Electricians open this cabinet door to reach 230 V switchgear; shut, it keeps out cardboard dust. The opening is 330 × 720 mm. Around it, on the wall, lies a foam strip 10 mm wide and 3 mm thick, whose middle line measures 356 × 746 mm; it seals when pressed to 2 mm. From the middle of the opening, two lift-off hinges sit 250 mm up and down, their pins 188 mm to one side and 12 mm off the wall. Their upper halves are welded to the door's edge. The door's earth wire ends on an M6 stud welded to its inner face, 130 mm from the middle toward the hinges and 20 mm up. One quarter-turn lock with a 22 mm thread closes the other side. Its tongue reaches 42 mm from its axis and must catch behind the edge of the opening. The door may stand up to 20 mm off the wall. Make 150 a year.

With a single lock halfway up a 750 mm edge, a flat sheet would bow and leave the foam loose at the corners. So the door is a tray: 2 mm DC01 with all four edges bent back by 14 mm. The rims stiffen it, and their edges are what presses into the foam.

At 360 × 750 mm outside, the rims land near the middle of the strip. The outer face stands 16 mm off the wall, which leaves the rims the 2 mm gap the foam needs.

The lock's 22.5 mm hole is 138 mm from the middle, at half height. Its tongue then reaches 180 mm and laps the edge of the opening, at 165, by 15 mm.

The rims stop short of the corners, so the four bends don't meet and no corner has to be welded. The 3 mm slits left there still need sealant against dust. The blank is laser-cut and bent. Then the two hinge halves and the earth stud are welded on, and the door is powder coated with the stud masked, so that the earth lug meets bare metal, and with the hinges' bores plugged, since their pins have only 0.1 mm of play.

CAD program (CadQuery, mm):

```python
"""Door. A tray, drawn lying on its outer face at z = 0, with its middle at the origin.

Once it hangs, that origin is 16 mm off the wall before the middle of the opening; x points to the hinges, y up and z to the wall.
"""

import cadquery as cq

SHEET = 2
PANEL_HOLE = 22.5
DOOR = (360, 750)
DOOR_DEPTH = 16
LOCK_Y = -138
DOOR_GAP = 2


def folded(width, length, height, t, radius):
    """A sheet along y that is bent up at both sides, with that inside radius."""
    inside = (
        cq.Workplane("XY", origin=(0, 0, t))
        .box(width - 2 * t, length, height - t, centered=(True, True, False))
        .edges("|Y and <Z")
        .fillet(radius)
    )
    return (
        cq.Workplane("XY")
        .box(width, length, height, centered=(True, True, False))
        .edges("|Y and <Z")
        .fillet(radius + t)
        .cut(inside)
    )


w, high, rim = DOOR[0] / 2, DOOR[1] / 2, DOOR_DEPTH - DOOR_GAP
sides = folded(2 * w, 2 * high - 4 * SHEET, rim, SHEET, SHEET)
ends = folded(2 * high, 2 * w - 4 * SHEET, rim, SHEET, SHEET).rotate((0, 0, 0), (0, 0, 1), 90)
lock_hole = cq.Workplane("XY").center(LOCK_Y, 0).circle(PANEL_HOLE / 2).extrude(SHEET)

result = sides.union(ends).cut(lock_hole)
```
